Two of these guide a robot tool changer together at every docking: a hard 16.5 mm g6 pin enters from above and may push sideways with 4 kN in an emergency stop. The aluminium seat is 19.5 mm H6 and 10.2 mm deep from the bearing face, and ends on a shoulder round a 17 mm hole; its wall is only 1.25 mm thick at one place. Nothing may stand above the bearing face, and the 16 mm head of an M10 screw must pass through afterwards. The yearly need is 200.

Repeated docking wears the bore, so the bush is stainless 420, turned, hardened and ground inside and out.

The seat's thin wall rules out a heavy press fit. The outside is 19.52 mm, a press of 0.02 mm, and the shoulder below takes any downward push. A lead-in 0.3 mm deep and 1 mm long starts it straight.

The bore is ground to 16.525 mm, because pressing closes it slightly and the g6 pin must still enter. It also passes the 16 mm screw head. At 10 mm long, the bush stays 0.2 mm below the bearing face. A 1 mm radius at the mouth catches a pin that arrives a little off centre. Over the 9 mm below that radius, 4 kN presses with 4,000 / (16.5 × 9) = 27 MPa.

The part in CadQuery (millimetres):

```python
"""Locating bush."""

import cadquery as cq

BUSH_D, BUSH_BORE, BUSH_MOUTH_R = 19.5, 16.5, 1
BUSH_LENGTH = 10
BUSH_PRESS = 0.02
BUSH_EASE = 0.025  # the bore is F7, so that a g6 pin still enters the pressed bush
BUSH_LEAD = (0.3, 1)  # lead-in, across and along


def half_section(*points):
    """A section through (radius, height) points, to be revolved about z."""
    return cq.Workplane("XZ").polyline(points).close()


inner, outer = (BUSH_BORE + BUSH_EASE) / 2, (BUSH_D + BUSH_PRESS) / 2
section = half_section((inner, 0), (outer - BUSH_LEAD[0], 0), (outer, BUSH_LEAD[1]), (outer, BUSH_LENGTH), (inner, BUSH_LENGTH))
bush = (
    section.revolve(360, (0, 0, 0), (0, 1, 0))
    .faces(">Z")
    .edges(cq.selectors.RadiusNthSelector(0))
    .fillet(BUSH_MOUTH_R)
)

result = bush
```
